Staff push a 12 kg battery pack, 330 mm long, over a steel deck onto a blind-mate socket, and something on the deck must steer it there. The pack slides on two skids whose inner edges are 74 mm from its centreline, and its belly clears the deck by 4 mm; one guide works beside each skid, and with two packs in each robot that makes 8,000 a year. Measured from the front end of the seated pack, the deck has 6.1 mm holes for a welding jig's pins at 40 and 270 mm, on a line 67.5 mm from the pack's centreline.

A flat strip inside each skid is enough, since the deck carries the weight and the strip only steers. It is 3 mm S235, laser-cut, which stays 1 mm below the pack's belly.

It is 12 mm wide about the line of the jig holes, so its edge stands 0.5 mm from the skid before coating. Two 6.1 mm holes match the deck's, and the jig's pins hold the strip in place for welding; a strip set by eye would use up that half millimetre.

It runs from 10 to 325 mm behind the pack's front end. Over the last 25 mm at the entry it narrows to 4 mm, so a pack may start over 4 mm off line and still find its way.

CAD program (CadQuery, mm):

```python
"""Battery rail. Guides a pack by its skids onto the socket.

x = 0 is the line of the jig holes and z = 0 the deck's top; y = 0 lies 80 mm behind the front end of the seated pack, and y grows towards the entry.
"""

import cadquery as cq

WALL_PLATE = 3
RAIL_PINS, RAIL_PIN_D = (-40, 190), 6.1  # holes for the welding jig's pins, through battery rails and deck
BATTERY_Y = 250
SKID_WIDE = 12

half = SKID_WIDE / 2
rail = (
    cq.Workplane("XY")
    .polyline(
        [
            (half, -70),
            (half, BATTERY_Y - 30),
            (2, BATTERY_Y - 5),
            (-2, BATTERY_Y - 5),
            (-half, BATTERY_Y - 30),
            (-half, -70),
        ]
    )
    .close()
    .pushPoints([(0, y) for y in RAIL_PINS])
    .circle(RAIL_PIN_D / 2)
    .extrude(WALL_PLATE)
)

result = rail
```
